An operator on the floor switches an overhead plug with a hookstick or with chains, whose hooks need a 20 mm opening, and pulls with up to 150 N in any direction. The handle turns on a 14 mm square hub, corners rounded to 17.9 mm, through 36 degrees, and should bring at least 20 N·m from a pull on its front end; a second pulling point is wanted behind the hub. From the hub's axis and seat, a sliding plate stands 24 mm high from 43 mm rearward, the cover's front is 70 mm forward, and the handle may reach 190 mm forward. Behind the hub the plate is notched down to 7.5 mm high, as far as 67 mm rearward, to make room for a hook. Plan on 2,000 a year.

The front eye is 142 mm from the hub, so 150 N gives 21 N·m. The handle is one strip of S355, 36 x 3 mm, laser-cut and bent five times, with a 23 mm eye in each rounded end.

The strip dips to the hub and rises on both sides. The rear arm then passes over the sliding plate with 1.5 mm to spare. In front of the cover, a wide knee turns the arm back, which brings the eye's centre within 4 mm of the hub plate's own plane. A pull along the swing therefore hardly tilts the handle on its square.

A sideways pull is the hard case. The front riser has a 10 mm hole, which leaves 26 mm of width and a modulus of 39 mm³, so the stress is 150 x 125 / 39 = 480 MPa. At the hub it is worse: the 14.2 mm square hole leaves 21.8 mm of width and a modulus of 32.7 mm³, so the stress is up to 150 x 135 / 32.7 = 620 MPa. Plain S355 would bend. The handle is case-hardened after bending, then plated and baked. The edge of the square hole stays the weakest spot, and the edge of the riser's hole comes next.

The part in build123d (millimetres):

```python
"""Handle."""

from math import cos, radians, sin, tan
from build123d import *

HEAVY = 3
BEND_R = 1.5
HEAVY_R = 3
PLAY = 0.2
HUB_D = 18
SQUARE = 14
HANDLE_W, HANDLE_DIP, HANDLE_RISE, HANDLE_REAR, EYE_D = 36, 17.5, 27, 65, 23
ARM_L, ARM_ANGLE, KNEE_R, TIP_L, TIP_ANGLE = 62, 7, 12, 91, 30
HANDLE_HOLE, HANDLE_HOLE_D = (9, 14.3), 10  # midway between two bends


def polar(length, angle, start=(0, 0)):
    return start[0] + length * cos(radians(angle)), start[1] + length * sin(radians(angle))


def bent(points, thickness, radius=BEND_R, knee=None):
    """The section of a strip that is bent along a centre line; a knee has a wider radius."""
    here = Vector(points[0])
    with BuildLine(mode=Mode.PRIVATE) as centre:
        for corner, after in zip(points[1:], points[2:]):
            inward, outward = (Vector(corner) - here).normalized(), (Vector(after) - corner).normalized()
            setback = ((KNEE_R if corner == knee else radius) + thickness / 2) * tan(radians(inward.get_angle(outward) / 2))
            straight = Line(here, -inward * setback + corner)
            here = TangentArc(straight @ 1, outward * setback + corner, tangent=inward) @ 1
        Line(here, points[-1])
    left, right = (centre.wire().offset_2d(thickness / 2, side=side, closed=False) for side in (Side.LEFT, Side.RIGHT))
    ends = [Edge.make_line(left @ k, right.vertices().sort_by_distance(left @ k)[0]) for k in (0, 1)]
    return Face(Wire([*left.edges(), *right.edges(), *ends]))


def hub_square(play):
    with BuildSketch(mode=Mode.PRIVATE) as square:
        Rectangle(SQUARE + play, SQUARE + play)
        Circle((HUB_D + play) / 2, mode=Mode.INTERSECT)
    return square.sketch


knee = polar(ARM_L, 180 - ARM_ANGLE, (-HANDLE_DIP, HANDLE_RISE))
tip, eye = (polar(length, 180 + TIP_ANGLE, knee) for length in (TIP_L, TIP_L - HANDLE_W / 2))
eyes = [Plane(Pos(HANDLE_REAR - HANDLE_W / 2, 0, HANDLE_RISE)), Plane(Pos(eye[0], 0, eye[1]) * Rot(0, 180 - TIP_ANGLE, 0))]
with BuildPart() as handle:
    with BuildSketch(Plane.XZ):
        add(bent([(HANDLE_REAR, HANDLE_RISE), (HANDLE_DIP, HANDLE_RISE), (HANDLE_DIP, HEAVY / 2),
                  (-HANDLE_DIP, HEAVY / 2), (-HANDLE_DIP, HANDLE_RISE), knee, tip], HEAVY, HEAVY_R, knee))
    extrude(amount=HANDLE_W / 2, both=True)
    with BuildSketch(*eyes):  # a round end with an eye for hookstick or chain
        Rectangle(HANDLE_W / 2 + 1, HANDLE_W, align=(Align.MIN, Align.CENTER))
        Circle(HANDLE_W / 2, mode=Mode.SUBTRACT)
        Circle(EYE_D / 2)
    with BuildSketch(Plane.YZ.offset(-HANDLE_DIP)), Locations(HANDLE_HOLE):
        Circle(HANDLE_HOLE_D / 2)
    with BuildSketch():
        add(hub_square(PLAY))
    extrude(amount=HEAVY, both=True, mode=Mode.SUBTRACT)

result = handle.part
```
